- Leads plastic pellets down from a bottle holder to a screw, and carries the holder.
- Datum: the screw's axis. The tube's foot stands in a square socket, 31 x 31 mm, whose floor is 20 mm above the axis. It is cut into a round body, so it is 15 mm deep in the middle, but its back wall is only 11.6 mm high.
- One M6 screw, 4 mm above that floor, pushes the foot against the socket's back wall.
- The holder's underside is a flat mild steel plate, 339 mm above the axis, with a 25 mm hole in the middle. The hole in the socket's floor is 24 mm.
- On its way up it passes a 31.2 mm square opening in a hood, about 95 mm above the axis.
- Load: 25 N with a full bottle, and the odd knock.
- Yearly quantity: 12.

From socket floor to holder is 339 − 20 = 319 mm, and that is the length. The section is a stock square tube, 30 x 30 x 2 mm. It drops into the 31 mm socket with 1 mm to spare and passes the hood's opening with 0.6 mm on each side.

A square tube offers the screw a flat side and lies flat on the socket's back wall, so one screw both clamps it and keeps the holder from turning. A round tube would have only the screw's friction against turning.

Inside it is 26 mm wide, slightly more than the 25 mm hole above, so falling pellets meet no ledge at the top. Mild steel lets the holder's plate be welded straight on. Both ends are sawn square; there are no holes to drill. The piece is painted after welding.

The model, in build123d:

```python
"""Feed tube. z = 0 is its foot, 20 mm above the screw's axis; AXIS_Z and TUBE_TOP are heights above the workshop floor."""

from build123d import *

AXIS_Z = 925
THROAT_FLOOR = 20
TUBE, TUBE_WALL, TUBE_TOP = 30, 2, 1264
TUBE_Z = AXIS_Z + THROAT_FLOOR


def tube(axis, w, h, wall, start, end):
    """Hollow section along an axis, w along the next one."""
    with BuildSketch({"X": Plane.YZ, "Y": Plane.ZX, "Z": Plane.XY}[axis].offset(start)) as section:
        RectangleRounded(w, h, 1.5 * wall)
        RectangleRounded(w - 2 * wall, h - 2 * wall, 0.5 * wall, mode=Mode.SUBTRACT)
    extrude(section.sketch, end - start)


with BuildPart() as feed:
    tube("Z", TUBE, TUBE, TUBE_WALL, 0, TUBE_TOP - TUBE_Z)

result = feed.part
```
